- One-way valve on the inlet duct inside a robot vacuum's dirt bin: open while the fan runs, shut when it stops, so dirt doesn't fall back on the floor.
- Datum: robot's centre, y rearward, z up.
- Duct mouth: flat and level at z 38; opening x ±31, y −17.5 to −6.5.
- Rim round the opening: 1.9 wide at sides and rear. At the front it is 2.3 wide and ends at the bin's wall.
- Free space above the duct to z 63.
- Air: about 5 litres a second; the fan makes at least 500 Pa.
- Grit, hair and crumbs pass through; the bin gets rinsed.
- It must shut by itself in any normal carrying position near level.
- 50,000 a year.

A hinged plate would need a pin that hair can jam. A strip of soft rubber is its own hinge, so the flap is one flat piece, die-cut from 0.5 mm EPDM sheet, which stands water and constant bending.

It measures 65.2 × 14.9. That covers the opening with 1.6 to spare at the sides and 1.7 at the rear, and stays inside the rim. The front 2.2 mm is bonded to the rim and the rest bends up from there. The corners have a radius of 1.

Thickness is the compromise. The free part weighs about 0.5 g, so weight and stiffness lay it back on the rim when the fan stops. Holding it open at 50° takes roughly 100 Pa, with a stiffness of 3 MPa assumed. That is a real share of 500 Pa, so the opening angle and the loss need a test with the fan. Thicker sheet would cost much more, as stiffness grows with the cube.

The model, in OpenSCAD:

```openscad
// Flap.

$fn = 96;

CHIMNEY_Z = 38;

FLAP_T = 0.5;
FLAP_Y = [-19.7, -4.8];
FLAP_X = [-32.6, 32.6];
FLAP_R = 1;

module span(x, y, r) {
    translate([x[0] + r, y[0] + r])
        offset(r = r)
            square([x[1] - x[0] - 2 * r, y[1] - y[0] - 2 * r]);
}

translate([0, 0, CHIMNEY_Z])
    linear_extrude(height = FLAP_T)
        span(FLAP_X, FLAP_Y, FLAP_R);
```
